A warming bath hangs in an opening in a steel deck. Its floor and two long sides are one trough of 1.5 mm stainless sheet, open at both ends. Design the piece that closes an end.

Datum: the floor's upper face and the trough's end plane.

- The trough is 560 mm wide inside and 563 mm outside. Its side rims rest on the deck, with their undersides 140 mm above the floor.
- The deck opening ends 5 mm beyond the end plane. Above the deck, 35 mm beyond that plane is free.
- Water stands 132 mm deep at 40 °C. The joint must be watertight for years.
- This end carries its share of the full bath to the deck, about 160 N.
- The bath is wiped and descaled regularly.
- Forty a year.

The end has to seal against water and hang on the deck, so one folded sheet does both. It is laser cut from 1.5 mm 316, matching the trough's thickness for an even weld and resisting warm water and descaler.

The wall is 563 mm wide and starts 1.5 mm below the floor's upper face. It covers the trough's cut edges instead of fitting between them, so the weld runs round the outside where a torch reaches it.

Water pushes with only 0.5 × 1,000 × 9.81 × 0.132² × 0.56 = 48 N, and the wall needs no ribs.

At 140 mm the sheet turns outward into a 20 mm rim, level with the side rims. The wall leaves 3.5 mm to the opening's edge, and the rim laps the deck by 16.5 mm. The bend has a 1.5 mm inner radius. Passivating follows welding.

A hand wipes over the rim, and sharp laser-cut edges would cut it. The rim's upper edges are therefore broken by 0.3 mm before the end is welded on. The lower ones lie on the deck, and the wall's stay square for the weld.

The rim is no wider than the wall, and the side rims stop at the end plane. The opening also stands 3.5 mm off the trough's sides, so spilled water would drip through a hole of about 3.5 × 5 mm at each corner. Silicone fills both when the rims are bedded on the deck, and is smoothed off level with them. A wider rim would cover the holes too, but it needs a slit beside each end of the bend and two more welds.

The part in FreeCAD (millimetres):

```python
"""Tank end."""

import math

import FreeCAD as App
import Part
from FreeCAD import Vector

TANK = (560, 850, 140)
TANK_T = 1.5
TANK_RIM = 20  # silicone fills the deck's opening beside it, at both corners
EDGE_BREAK = 0.3  # on the rim's upper edges, which a hand wipes over


def make_tank_end():
    """Covers the trough's end at y = 0, and is welded to it all round."""
    (w, _, h), t = TANK, TANK_T
    side = w / 2 + t
    front = t + TANK_RIM
    top = h + t

    def point(y, z):
        return Vector(-side, y, z)

    def bend(start, end, radius):
        """Quarter arc of the fold, from start to end."""
        d = radius * math.sqrt(0.5)
        return Part.Arc(start, point(2 * t - d, h - t + d), end).toShape()

    # sheet with a square bend, inner radius t
    inner = [point(t, -t), point(t, h - t)]
    outer = [
        point(2 * t, h),
        point(front, h),
        point(front, top - EDGE_BREAK),
        point(front - EDGE_BREAK, top),
        point(2 * t, top),
    ]
    back = [point(0, h - t), point(0, -t), inner[0]]
    edges = [
        *Part.makePolygon(inner).Edges,
        bend(inner[-1], outer[0], t),
        *Part.makePolygon(outer).Edges,
        bend(outer[-1], back[0], 2 * t),
        *Part.makePolygon(back).Edges,
    ]
    end = Part.Face(Part.Wire(edges)).extrude(Vector(w + 2 * t, 0, 0))

    for x in (-1, 1):  # the rim's two ends; the wall's edges stay square for the weld
        corners = [
            Vector(x * (side + 1), -1, top - EDGE_BREAK - 1),
            Vector(x * (side + 1), -1, top + 1),
            Vector(x * (side - EDGE_BREAK - 1), -1, top + 1),
        ]
        wedge = Part.Face(Part.makePolygon(corners + corners[:1]))
        end = end.cut(wedge.extrude(Vector(0, front + 2, 0)))
    return end


result = make_tank_end()
Part.show(result)
```
